- Joins a robot's forearm to its wrist and houses two gear trains in oil. Datum: rear face z = 0, on the forearm's axis.
- Forearm: seat 230.08 diameter, 4 deep; eight M10 on a 182 circle, ±17° from each quadrant; 10 mm pin at (0, −100).
- Motor behind: 90 mm pilot, four M8 at radius 65 on the quadrants. Its 35 mm shaft sleeve needs a 47 × 7 seal.
- Two pinion shafts at radius 88, 45° and 135°: 42 × 12 bearings, 30 × 7 seals; teeth 40 across, z 83 to 133.
- On the axis: a 47 × 12 bearing at z 68 to 80, free to slide; then two 144 mm wheels.
- Front: reducer flange at z 155, pilot 200; twenty M8 on a 220 circle at 0, ±12, ±24° from each quadrant.
- Passes 2.5 kNm torque. 20 yearly.

Nearly every interface is round and on one axis, so I turn the case from 6061-T6 bar, 246 mm across and 155 long. The off-axis seats are then bored on the mill.

The rear 80 mm stays solid. It holds both bearings of each pinion shaft, 68 mm apart between centres, with the oil seal beside the rear one. The floor behind each front bearing has a 25 mm hole, while the bearing's inner ring is 27 mm across and would rub on a plain floor by 1 mm all round. So I bore a relief 32 mm across and 1 mm deep into both floors, which still leaves the outer ring its shoulder. Ahead of the solid part a 200 mm chamber takes the wheels and the reducer's pilot. The pinions' teeth reach radius 108, beyond that chamber, so two 46 mm pockets are bored for them. They leave 8 mm of wall at the front edge.

The M10 screws pass through the solid part. I tighten them to only 30 kN each, since their heads then already press on the aluminium with 280 MPa. They hold 8 × 30 × 0.12 × 0.091 = 2.6 kNm by friction, against 2.5. That is little to spare, so the joint has to be tested.

The middle bearing's seat is 47.02 mm, so that its ring can slide as the shaft grows. Two M14 plugs, a quarter turn apart, fill and drain the oil.

The part in CadQuery (millimetres):

```python
"""Gear case. Its rear face, the brief's z = 0, lies at z = 680 here."""

import math
import cadquery as cq

NOSE = 680
CASE_WALL = 760
CASE_END = 835
WRIST_MODULE, WRIST_PINION, WRIST_WHEEL = 2, 18, 70
SHAFT_R = WRIST_MODULE * (WRIST_PINION + WRIST_WHEEL) / 2
SEAT = 4
N7 = 0.012
PITCH = {3: 0.5, 4: 0.7, 5: 0.8, 6: 1, 8: 1.25, 10: 1.5, 12: 1.75, 14: 1.5, 16: 2, 20: 2.5, 24: 3}
PLUG_M = 14
CLEAR = {3: 3.4, 4: 4.5, 5: 5.5, 6: 6.6, 8: 9, 10: 11, 12: 13.5, 16: 17.5, 20: 22, 24: 25}


def polar(r, angle):
    return r * math.cos(math.radians(angle)), r * math.sin(math.radians(angle))


def ring(pcd, count):
    return [polar(pcd / 2, 360 * k / count) for k in range(count)]


def clusters(pcd, offsets):
    """Four like groups of holes on a pitch circle."""
    return [polar(pcd / 2, 90 * k + a) for k in range(4) for a in offsets]


def turn(profile):
    """Revolves (radius, station) corners about the Z axis."""
    return cq.Workplane("XZ").polyline(profile).close().revolve(360, (0, 0, 0), (0, 1, 0))


def sink(points, profile):
    """Round tools of that (radius, station) profile, one at each point."""
    tool = turn(profile).val()
    return cq.Workplane("XY").pushPoints(points).eachpoint(lambda loc: tool.moved(loc))


def thread_profile(m, depth, at, inward):
    """A blind thread at its major diameter, with three pitches of core hole below it; inward is 1 or -1 along Z."""
    core, deep = (m - PITCH[m]) / 2, depth + 3 * PITCH[m]
    corners = [(0, 0), (m / 2, 0), (m / 2, depth), (core, depth), (core, deep), (0, deep + 0.6 * core)]
    return [(r, at + inward * h) for r, h in corners]


SMALL_PILOT, SMALL_BOLT, SMALL_M = 90, 46, 8
ROLL_PILOT, ROLL_CASE_HOLES, ROLL_CASE_M = 200, clusters(220, (-24, -12, 0, 12, 24)), 8
SHAFT_SPOTS = [polar(SHAFT_R, 45), polar(SHAFT_R, 135)]  # the shafts of axes 4 and 5, seen from the front
NOSE_SCREWS = clusters(182, (-17, 17))
NOSE_SEAT, NOSE_DOWEL = 230, (0, -100)
REDUCING_SEAL = NOSE + 9
TUBE_FROM = CASE_WALL - 12
CASE_PLUGS = [("YZ", (-122.7, 0, CASE_WALL + 16)), ("ZX", (0, -122.7, CASE_WALL + 16))]  # to fill and to drain
A6_MOTOR_BOLTS = ring(2 * math.hypot(SMALL_BOLT, SMALL_BOLT), 4)

case = turn([
    (19, REDUCING_SEAL + 7), (23.5, REDUCING_SEAL + 7), (23.5, NOSE + 4.5), (24, NOSE + 4),
    (SMALL_PILOT / 2, NOSE + 4), (SMALL_PILOT / 2, NOSE), (NOSE_SEAT / 2 - 0.5, NOSE), (NOSE_SEAT / 2, NOSE + 0.5),
    (NOSE_SEAT / 2, NOSE + SEAT + 0.3), (123, NOSE + SEAT + 0.3), (123, CASE_WALL), (119, CASE_END),
    (ROLL_PILOT / 2 + 0.5, CASE_END), (ROLL_PILOT / 2, CASE_END - 0.5), (ROLL_PILOT / 2, CASE_WALL),
    (24.5, CASE_WALL), (23.51, CASE_WALL - 1), (23.51, TUBE_FROM - 1), (19, TUBE_FROM - 1),
])  # the bearing on the axis is free to slide

# the shaft bores, from the front to the nose
bearing = (42 - N7) / 2
case = case.cut(sink(SHAFT_SPOTS, [
    (0, CASE_END), (23, CASE_END), (23, CASE_WALL),
    (bearing + 0.5, CASE_WALL), (bearing, CASE_WALL - 0.5), (bearing, CASE_WALL - 12),
    (16, CASE_WALL - 12), (16, CASE_WALL - 13),  # keeps the bearings' inner rings off the floor
    (12.5, CASE_WALL - 13), (12.5, NOSE + 20),
    (15, NOSE + 20), (15, NOSE + 12.5), (15.5, NOSE + 12),
    (bearing, NOSE + 12), (bearing, NOSE + 0.5), (bearing + 0.5, NOSE), (0, NOSE),
]))

case = case.cut(sink([NOSE_DOWEL], [(0, NOSE), (5, NOSE), (5, NOSE + 13), (0, NOSE + 16)]))
case = (
    case.cut(cq.Workplane("XY", origin=(0, 0, NOSE)).pushPoints(NOSE_SCREWS).circle(CLEAR[10] / 2).extrude(CASE_WALL - NOSE))
    .cut(sink(ROLL_CASE_HOLES, thread_profile(ROLL_CASE_M, 18, CASE_END, -1)))
    .cut(sink(A6_MOTOR_BOLTS, thread_profile(SMALL_M, 16, NOSE, 1)))
)
for plane, origin in CASE_PLUGS:
    case = case.cut(cq.Workplane(plane, origin=origin).circle(PLUG_M / 2).extrude(24))

result = case
```
